Top half of the body of a 140 g camera quadcopter that must survive 1 m falls; 100,000 a year. Positions are x/y from the middle of the four rotors, z from the floor, nose toward −y.

Lower frame: joint at z 24. Screws from below, 1.7 mm at ±19.6/−55.6, ±20.6/57.8, ±36/0, ±63/0; 1.4 mm at ±88.1/±32.5, ±63.6/±71.7.

Propellers: 63 mm, at ±52.5/±37.5. Their cages have 1.3 mm pegs at ±49.3/0, ±33.1/±69.1, ±72.5/±68.8, ±86/±21.6, and 7 mm hooks at ±37.9/±73.7, ±84.4/±59.9, ±79.6/±9.4.

Camera pod: 20 mm wide, on 3 mm trunnions at y −53, z 33.3, in open-topped forks 5.2 mm wide.

Icon film: 20.4 x 24.4 x 0.5, top at y −29.5, z 49.6, falling 1.7° tailward. Button: 10.6 mm, y −5.4. Switch board: top z 39.7, screws at 0/7, 0/−14. The button's arm ends in an eye, 6 mm wide and 1.4 thick, that lies on this board round the screw at 0/7. Video board: upright, 27 mm wide, y −28.5 to −27.5, top edge z 37. Battery latch: 11 mm wide, hooks inside the tail at y 59.5, z 25. The battery's key, at x 2.5 to 3.7, top z 24.7, slides in through the same notch.

Nearly everything this shell holds comes from below, so I let one core form all the hidden features and the mould opens straight. It is injection moulded in ABS, which takes knocks, with 0.95 mm walls and 1° of draft. The cheeks are solid ahead of y −63.5 and above z 43, up to 4 mm thick, and so is the frame round the icon film, 2.7 mm wide and up to 3.7 mm deep: both cool slowly and may show sink marks.

Each duct has a 67 mm throat, 2 mm clear of the blade tips, and a 3.6 mm inlet radius. The rings are hollow below and become tubes once they are screwed to the frame. The screws bite into 3.6 mm bosses, and 2.8 mm ones on the rings; tongues inside the outer wall line the halves up.

Slots in the cheeks slip over the forks, and their roofs stop 0.1 mm above the trunnions, so the pod can't lift out. The cages' pegs get 1.5 mm holes. The ledges for their hooks slope by 10°, so that a pull draws the hooks in, and they face down, so they need no slide. The icon film lies in a pocket 0.5 mm deep, flush with its rim. A notch in the tail wall lets the battery's latch through and gives it an edge to catch on.

CAD program (CadQuery, mm):

```python
"""Upper shell."""

import math
import cadquery as cq

WALL, DRAFT = 0.95, 1.0
ROTOR_X, ROTOR_Y = 52.5, 37.5
QUADRANTS = [(1, -1), (-1, -1), (-1, 1), (1, 1)]  # front left, front right, rear right, rear left
ROTORS = [(sx * ROTOR_X, sy * ROTOR_Y) for sx, sy in QUADRANTS]
GUARD_R, THROAT_R, LIP_R, WAIST_R = 39, 33.5, 3.6, 5
DECK_TOP = 27.8
SEAM = 24  # where shell and frame meet
WING_ANGLES, WING_ROOT = {-1: 127, 1: 123}, 12  # nose and tail wings leave the rings at these angles, and the tail wings run in to this x
NOSE_BLEND_X, NOSE_BLEND_R = 17.2, 3.5  # where the nose wings curve into the cheeks
BACK = [
    (-68, 37.5, 12.6, 37, 12.9, 33, 13.1, 23),
    (-67.2, 41.6, 12.8, 41, 13.4, 35, 13.6, 23),
    (-65, 45.3, 13, 44.3, 14.5, 37.5, 14.8, 23),
    (-61, 47.8, 13.2, 46.5, 16, 39.5, 16.3, 23),
    (-55, 49.1, 13.3, 47.6, 16.4, 40, 16.9, 23),
    (-46, 49.5, 13.3, 48, 16.5, 39.3, 17.1, 23.4),
    (-37.5, 49.3, 13.2, 47.7, 16.6, 38.5, 17.5, 25),
    (-28, 48.8, 13.1, 47.1, 16.6, 37.9, 18.7, 26.4),
    (-20, 48.2, 13, 46.3, 16.6, 37.6, 21.9, 27),
    (-13, 47.5, 12.9, 45.6, 16.6, 37.4, 26.8, 27.2),
    (-6, 46.8, 12.8, 44.7, 16.6, 37, 33, 27.4),
    (0, 46.1, 12.7, 44, 16.6, 36.6, 35.5, 27.4),
    (6, 45.3, 12.6, 43.2, 16.6, 36, 33, 27.4),
    (13, 44.3, 12.5, 42.2, 16.6, 35.1, 26.8, 27.2),
    (20, 43.2, 12.4, 41.1, 16.6, 34, 21.9, 27),
    (28, 41.8, 12.2, 39.7, 16.6, 32.7, 18.7, 26.4),
    (37.5, 40, 11.9, 38, 16.6, 31.3, 17.5, 25),
    (50, 37, 11.3, 35.3, 15.8, 29.7, 16.3, 23),
    (56, 34.6, 10.7, 33.3, 14.9, 28.9, 15.2, 23),
    (59.5, 32.7, 10.3, 31.6, 14.3, 28.4, 14.5, 23)]
TAIL = BACK[-1][0]
RECESS_HALF, RECESS_Y, BROW_Z, CHEEK_ROOM_Y, CHEEK_ROOM_Z = 11.3, -47.4, 46, -63.5, 43
PANEL_W = 20.4
PANEL_L = 24.4
PANEL_T = 0.5
PANEL_Y = -29.5
PANEL_Z = 49.6
PANEL_SLOPE = -1.7
PANEL_RIM = 1.1
BUTTON_D = 10.6
BUTTON_Y = -5.4
BOSS_D = 3.6
PILOT_D = 1.35
SINK_Z = 20.2
SHELL_SCREWS = [(s * x, y) for s in (-1, 1) for x, y in ((19.6, -55.6), (20.6, 57.8), (36, 0), (63, 0))]
RING_SCREW_ANGLES, RING_SCREW_R, RING_SINK_Z = (-8, 72), 35.95, 22.35
RING_BOSS_D = 2.8
RING_PILOT_D = 1.1
TONGUE_ANGLES, TONGUE_SPAN = (12, 98), 9
CAGE_NODES = [(-3.1, -1.9), (5.6, 1.8)]  # from the rear left rotor's axis
CAGE_LEGS = [(0, 121), (0, -95), (1, 58), (1, -26)]  # the node that each leg leaves, and where it meets the rim
CLIP_ANGLES = (112, 35, -46)
CLIP_SPAN = 10
CLIP_HOOK = math.tan(math.radians(10))
LEG_FOOT_R = 37.1
PEG_D = 1.3
BAR_PEG_X = 49.3
TILT_Y, TILT_Z = -53, 33.3
TRUNNION_D = 3
FORK_HALF = 2.7
VIDEO_Y = -27.5
VIDEO_Z = (12.5, 37)
SWITCH_Z = 38.9
SWITCH_T = 0.8
SWITCH_SCREWS = [(0, 7), (0, -14)]
EYE_D = 6
EYE_T = 1.4
LATCH_W = 11
LATCH_Z = 24.7
PANEL_PLACE = cq.Location((0, PANEL_Y, PANEL_Z), (1, 0, 0), PANEL_SLOPE)


def polar(r, angle, centre=(0, 0)):
    return centre[0] + r * math.cos(math.radians(angle)), centre[1] + r * math.sin(math.radians(angle))


def slab(x0, x1, y0, y1, z0, z1, taper=0.0, r=0.0):
    """A block of this outline at z0, which narrows by taper on its way to z1; r rounds its upright edges."""
    high, grow = abs(z1 - z0), 0.0
    if taper < 0:  # drawn from its wide end
        grow = high * math.tan(math.radians(-taper))
        z0, z1, taper = z1, z0, -taper
    outline = cq.Sketch().rect(abs(x1 - x0) + 2 * grow, abs(y1 - y0) + 2 * grow)
    if r:
        outline = outline.vertices().fillet(r + grow).reset()
    plane = cq.Plane(((x0 + x1) / 2, (y0 + y1) / 2, z0), (1, 0, 0), (0, 0, z1 - z0))
    return cq.Workplane(plane).placeSketch(outline).extrude(high, taper=taper).val()


def post(points, z0, z1, d, taper=0.0):
    """Round posts of diameter d at z0, which narrow by taper on their way up to z1."""
    base, high = cq.Vector(0, 0, z0), z1 - z0
    if taper:
        body = cq.Solid.makeCone(d / 2, d / 2 - high * math.tan(math.radians(taper)), high, base)
    else:
        body = cq.Solid.makeCylinder(d / 2, high, base)
    return cq.Workplane().pushPoints(points).eachpoint(lambda loc: body.moved(loc))


def pilot(points, z0, z1, d, taper=0.6):
    """Screws' drafted holes, open at z0, of diameter d halfway in."""
    return post(points, z0, z1, d + (z1 - z0) * math.tan(math.radians(taper)), taper)


def round_the_rings(points, angles, span):
    """Arcs of the outline (r, z) on the guard rings; the angles are those of the rear left ring, mirrored to the others."""
    arc = cq.Workplane("XZ").polyline(points).close().revolve(span, (0, 0, 0), (0, 1, 0)).val()
    mirrored = lambda a, sx, sy: sy * (a if sx > 0 else 180 - a)
    places = [cq.Location((sx * ROTOR_X, sy * ROTOR_Y, 0), (0, 0, 1), mirrored(a, sx, sy) - span / 2) for sx, sy in QUADRANTS for a in angles]
    return cq.Workplane().newObject([arc.moved(place) for place in places])


def on_the_rings(r, angles):
    """Points on the guard rings, at angles as for round_the_rings."""
    return [(sx * x, sy * y) for sx, sy in QUADRANTS for x, y in (polar(r, a, (ROTOR_X, ROTOR_Y)) for a in angles)]


RING_SCREWS = on_the_rings(RING_SCREW_R, RING_SCREW_ANGLES)


def eased(rows, count):
    """Rows at even steps, on curves that pass through the given ones and never overshoot them."""
    steps = [math.hypot(b[0] - a[0], max(abs(v - u) for u, v in zip(a[1:], b[1:]))) for a, b in zip(rows, rows[1:])]
    rates = [[(v - u) / h for u, v in zip(a, b)] for a, b, h in zip(rows, rows[1:], steps)]
    slopes = [rates[0], *([2 * p * q / (p + q) if p * q > 0 else 0 for p, q in zip(a, b)] for a, b in zip(rates, rates[1:])), rates[-1]]
    out = []
    for i in range(count):
        s, k = i * sum(steps) / (count - 1), 0
        while k < len(steps) - 1 and s > steps[k]:
            s, k = s - steps[k], k + 1
        t, h = s / steps[k], steps[k]
        out.append([(1 + 2 * t) * (1 - t) ** 2 * a + t * (1 - t) ** 2 * h * p + t * t * (3 - 2 * t) * b + t * t * (t - 1) * h * q
                    for a, b, p, q in zip(rows[k], rows[k + 1], slopes[k], slopes[k + 1])])
    return out


def between(rows, y0, y1):
    """The stretch of the rows from y0 to y1."""
    fine = eased(rows, 400)
    at = lambda y: (y, *min(fine, key=lambda row: abs(row[0] - y))[1:])
    return [at(y0), *(row for row in rows if y0 + 1 < row[0] < y1 - 1), at(y1)]


def back_section(y, crown, crease_x, crease_z, knee_x, knee_z, foot_x, foot_z, wall):
    """Crown, facet and flare. The sections lean a little toward the middle, which drafts nose and tail."""
    at = lambda x, z: cq.Vector(x, y - y / 3000 * (z - SEAM), z)
    heel_x, heel_z, base = knee_x + 0.2 * (foot_x - knee_x) + 0.1, foot_z + 0.6, SEAM - 3
    crown, crease_x, crease_z, knee_x, knee_z = crown - 1.05 * wall, crease_x - 0.7 * wall, crease_z - 1.05 * wall, knee_x - 1.05 * wall, knee_z - 0.3 * wall
    heel_x, heel_z, foot_x, foot_z = heel_x - 1.05 * wall, heel_z - wall, foot_x - 1.05 * wall, foot_z - 1.1 * wall
    edges = [cq.Edge.makeBezier([at(-crease_x, crease_z), at(0, 2 * crown - crease_z), at(crease_x, crease_z)]),
             cq.Edge.makeLine(at(-foot_x, base), at(foot_x, base))]
    for s in (1, -1):
        edges += [cq.Edge.makeLine(at(s * crease_x, crease_z), at(s * knee_x, knee_z)),
                  cq.Edge.makeBezier([at(s * knee_x, knee_z), at(s * heel_x, heel_z), at(s * foot_x, foot_z)]),
                  cq.Edge.makeLine(at(s * foot_x, foot_z), at(s * foot_x, base))]
    return cq.Wire.assembleEdges(edges)


def back(wall=0.0):
    """The fuselage above the seam with its shoulders; with a wall, the room inside."""
    rows = between(BACK, CHEEK_ROOM_Y, TAIL - wall) if wall else BACK
    return cq.Workplane(obj=cq.Solid.makeLoft([back_section(*row, wall) for row in eased(rows, 56)]))


def deck_plan(inset, z):
    """The outline round the four rings, their wings and their waists, at height z."""
    r = GUARD_R - inset
    leaves = {sy: polar(r, angle, (ROTOR_X, ROTOR_Y)) for sy, angle in WING_ANGLES.items()}
    inward = lambda start, sy, x: (x, start[1] + (start[0] - x) / math.tan(math.radians(WING_ANGLES[sy])))
    centre = inward(polar(GUARD_R + NOSE_BLEND_R, WING_ANGLES[-1], (ROTOR_X, ROTOR_Y)), -1, NOSE_BLEND_X)
    blend = [polar(NOSE_BLEND_R + inset, angle, centre) for angle in (WING_ANGLES[-1] + 180, 285, 270)]
    waist_angle = -math.degrees(math.asin(ROTOR_Y / (GUARD_R + WAIST_R)))
    waist_x = polar(GUARD_R + WAIST_R, waist_angle, (ROTOR_X, ROTOR_Y))[0] - WAIST_R - inset
    (x0, y0), (x1, y1), (x2, y2) = blend
    (nose_x, nose_y), (tail_x, tail_y) = leaves[-1], leaves[1]
    root_x, root_y = inward(leaves[1], 1, WING_ROOT)
    wx, wy = polar(r, waist_angle, (ROTOR_X, ROTOR_Y))
    side = ROTOR_X + r
    return (
        cq.Workplane(origin=(0, 0, z))
        .moveTo(x2, -y2)
        .threePointArc((x1, -y1), (x0, -y0))
        .lineTo(nose_x, -nose_y)
        .threePointArc((side, -ROTOR_Y), (wx, -wy))
        .threePointArc((waist_x, 0), (wx, wy))
        .threePointArc((side, ROTOR_Y), (tail_x, tail_y))
        .lineTo(root_x, root_y)
        .lineTo(-root_x, root_y)
        .lineTo(-tail_x, tail_y)
        .threePointArc((-side, ROTOR_Y), (-wx, wy))
        .threePointArc((-waist_x, 0), (-wx, -wy))
        .threePointArc((-side, -ROTOR_Y), (-nose_x, -nose_y))
        .lineTo(-x0, -y0)
        .threePointArc((-x1, -y1), (-x2, -y2))
        .close()
        .val()
    )


def upper_deck(wall=0.0):
    """Rings and wings above the seam, with the ducts' inlet lips; with a wall, the room inside."""
    plans = [deck_plan(wall + (z - SEAM) * math.tan(math.radians(DRAFT)), z) for z in (SEAM - 1, DECK_TOP - wall)]
    deck = cq.Workplane(obj=cq.Solid.makeLoft(plans, True))
    if not wall:
        deck = deck.faces(">Z").edges().fillet(1)
    deck = deck.cut(post(ROTORS, 0, 40, 2 * (THROAT_R + wall)))
    lips = [edge for wire in deck.faces(">Z").val().innerWires() for edge in wire.Edges()]
    return deck.newObject(lips).fillet(LIP_R - wall)


def recess(wall=0.0):
    """The camera's recess between the cheeks; with a wall, the outside of its lining."""
    return slab(-RECESS_HALF - wall, RECESS_HALF + wall, -75, RECESS_Y + wall, SEAM - 1, 52, -DRAFT, 1.2 + wall)


def recess_window():
    """The opening under the brow, in which the back of the camera pod turns."""
    return slab(-10.7, 10.7, RECESS_Y - 2, RECESS_Y + 3, SEAM - 1, BROW_Z, 0.6)


def trunnion_slots():
    """Slots in the cheeks, open below, which the frame's forks fill; their roofs keep the trunnions in"""
    half, roof, reach = FORK_HALF, TILT_Z + TRUNNION_D / 2 + 0.1, RECESS_HALF + 1.6
    outline = [(TILT_Y - half - 0.3, SEAM - 1), (TILT_Y + half + 0.3, SEAM - 1), (TILT_Y + half, roof), (TILT_Y - half, roof)]
    return cq.Workplane("YZ", origin=(-reach, 0, 0)).polyline(outline).close().extrude(2 * reach)


def latch_notch():
    """The notch in the tail, through which the battery's key and latch pass; the tooth catches behind its edge"""
    return slab(-LATCH_W / 2 - 0.7, LATCH_W / 2 + 0.7, TAIL - 2, TAIL + 1, SEAM - 1, LATCH_Z + 0.25, 3)


def leg_feet():
    """Where the three outer legs of the cage stand on the rear left ring."""
    feet = []
    for node, angle in CAGE_LEGS:
        if angle > -90:
            (x, y), (rim_x, rim_y) = CAGE_NODES[node], polar(GUARD_R + 1.5, angle)
            dx, dy = rim_x - x, rim_y - y
            a, b, c = dx * dx + dy * dy, x * dx + y * dy, x * x + y * y - LEG_FOOT_R ** 2
            t = (math.sqrt(b * b - a * c) - b) / a
            feet.append((ROTOR_X + x + t * dx, ROTOR_Y + y + t * dy))
    return feet


def cage_pegs():
    return [(sx * x, y) for sx in (1, -1) for x, y in [(BAR_PEG_X, 0), *((x, sy * y) for x, y in leg_feet() for sy in (1, -1))]]


def panel_window():
    return slab(-PANEL_W / 2 + 1.6, PANEL_W / 2 - 1.6, PANEL_Y - PANEL_L / 2 + 1.5, PANEL_Y + PANEL_L / 2 - 1.5, 45, 51, -DRAFT, 1)


def make_upper_shell():
    room = back(WALL).union(upper_deck(WALL))
    room = room.cut(recess(WALL)).cut(slab(-20, 20, -70, RECESS_Y, CHEEK_ROOM_Z, 55))
    # The ring screws' bosses, each on a rib across the ring
    room = room.cut(post(RING_SCREWS, SEAM - 2, DECK_TOP, RING_BOSS_D, -DRAFT))
    room = room.cut(round_the_rings([(THROAT_R, SEAM - 2), (GUARD_R, SEAM - 2), (GUARD_R, DECK_TOP), (THROAT_R, DECK_TOP)], RING_SCREW_ANGLES, 3.2))

    shell = back().union(upper_deck())
    rim_x, rim_y = PANEL_W / 2 + PANEL_RIM, PANEL_L / 2 + PANEL_RIM
    shell = shell.union(slab(-rim_x, rim_x, -rim_y, rim_y, 0, -3.6, -5, 2.6).moved(PANEL_PLACE))
    shell = shell.cut(room)
    shell = shell.cut(slab(-100, 100, -100, 100, SEAM - 10, SEAM))
    shell = shell.cut(recess()).cut(recess_window()).cut(trunnion_slots()).cut(latch_notch())
    seat_x, seat_y = PANEL_W / 2 + 0.1, PANEL_L / 2 + 0.1
    shell = shell.cut(slab(-seat_x, seat_x, -seat_y, seat_y, -PANEL_T, 2 - PANEL_T, r=1.6).moved(PANEL_PLACE))
    shell = shell.cut(panel_window()).cut(post([(0, BUTTON_Y)], 43, 50, BUTTON_D + 0.4, -DRAFT))

    # Screw bosses, locating tongues, and ribs that hold the button's eye and the video board down
    shell = shell.union(post(SHELL_SCREWS, SINK_Z + WALL, DECK_TOP - 0.5, BOSS_D, -DRAFT))
    shell = shell.cut(pilot(SHELL_SCREWS, SINK_Z, SINK_Z + 6.5, PILOT_D))
    shell = shell.union(post(RING_SCREWS, RING_SINK_Z + WALL, SEAM + 0.5, RING_BOSS_D - 0.1, -DRAFT))
    shell = shell.cut(pilot(RING_SCREWS, RING_SINK_Z, RING_SINK_Z + 4.5, RING_PILOT_D))
    inside = GUARD_R - WALL
    shell = shell.union(round_the_rings([(inside - 1.3, SEAM - 1.4), (inside - 0.5, SEAM - 1.4), (inside - 0.1, SEAM), (inside + 0.3, SEAM),
                                         (inside + 0.3, DECK_TOP - 0.6), (inside - 1.4, DECK_TOP - 0.6)], TONGUE_ANGLES, TONGUE_SPAN))
    board_top = SWITCH_Z + SWITCH_T
    eye_y = SWITCH_SCREWS[0][1]
    for s, head in ((-1, 45), (1, 44.4)):
        shell = shell.union(slab(-0.5, 0.5, eye_y + s * 1.2, eye_y + s * (EYE_D / 2 - 0.1), board_top + EYE_T, head, -0.6))
    for screw, head in zip(SWITCH_SCREWS, (44.6, 47.1)):
        shell = shell.union(post([screw], board_top, head, BOSS_D, -DRAFT))
        shell = shell.cut(pilot([screw], SWITCH_Z, head - 0.2, PILOT_D))
    for s in (1, -1):
        shell = shell.union(slab(s * 10.1, s * 11.1, VIDEO_Y - 2.5, VIDEO_Y + 1.5, VIDEO_Z[1] + 0.25, 47.2, -0.6))

    # Holes for the cages' pegs, and undercut ledges for their clips
    shell = shell.cut(post(cage_pegs(), DECK_TOP - 1.6, DECK_TOP + 1, PEG_D + 0.2))
    return shell.cut(round_the_rings([(GUARD_R - 0.1, SEAM - 1), (GUARD_R - 0.1, SEAM), (GUARD_R - 1.1, SEAM + CLIP_HOOK), (GUARD_R - 1.1, SEAM - 1)],
                                     CLIP_ANGLES, CLIP_SPAN + 1))


result = make_upper_shell()
```
